A fixed contact for a toy's slide switch; 100,000 a year, two per switch, facing each other end to end. Datum: the locating post's axis, with the switch's middle toward -y.
- A plastic post 2.5 mm across passes through the strip, and its 4.2 mm shoulder presses the strip on the floor.
- The shoulder stands 0.3 mm above the floor.
- An insulating land, also 0.3 mm high, ends at y = -8.1. A sprung foot 4 mm wide slides from it onto the strip with about 0.4 N, and travels to y = -3.5.
- Guide ribs stand at x = ±2.75, from y = -2.3 to -0.3.
- A 1.3 mm insulated lead is soldered on at the far end, beside the post on the -x side. The housing's end wall begins at y = 3.3; beyond x = ±3.3 the corners are cut off at 45°, so that at x = -4.1 the wall is already at y = 2.5.
- Current 0.6 A, up to 1.3 A in a jam. Dry indoor use.

The gap under the shoulder sets the thickness: 0.3 mm, flush with the land so that the foot doesn't trip at the edge. Brass conducts well, solders easily and blanks cleanly from strip. Tin plating keeps it solderable.

The strip is 5.4 mm wide, which leaves 0.05 mm at each guide rib and gives the 4 mm foot some room to wander. It starts at y = -8.0, just clear of the land, and ends at 2.5. A 2.8 mm hole passes the post with 0.3 mm to spare, and the ribs keep the strip from turning.

At the far end a tag, 2.6 mm long, stands 1.4 mm out to the -x side, past the ribs, so the solder stays away from the shoulder and the sliding foot. Its outer corner is rounded to 0.3 mm and clears the housing's cut corner by 0.12 mm; left sharp, it would touch.

The part is flat, so one stroke can pierce and blank it. The same piece turned half round serves the other end. With 0.8 mm² of brass left beside the hole, even 1.3 A warms it hardly at all.

The model, in CadQuery:

```python
"""Switch strip."""

import cadquery as cq

PITCH = 12.5

STRIP_T = 0.3
STRIP_W = 5.4
STRIP_FROM = 4.5
STRIP_TO = 15
STRIP_HOLE = 2.8
STRIP_TAG_X = 4.1
STRIP_TAG_L = 2.6


def strip_outline():
    """The flat of a switch strip; its hole is at the origin, and its solder tag points to -x."""
    half, start, end = STRIP_W / 2, STRIP_FROM - PITCH, STRIP_TO - PITCH
    points = [
        (-half, start),
        (half, start),
        (half, end),
        (-STRIP_TAG_X, end),
        (-STRIP_TAG_X, end - STRIP_TAG_L),
        (-half, end - STRIP_TAG_L),
        (-half, start),
    ]
    return cq.Sketch().polygon(points).vertices().fillet(0.3).reset()


strip = (
    cq.Workplane("XY")
    .placeSketch(strip_outline())
    .extrude(STRIP_T)
    .faces(">Z")
    .workplane(origin=(0, 0, 0))
    .hole(STRIP_HOLE)
)

result = strip
```
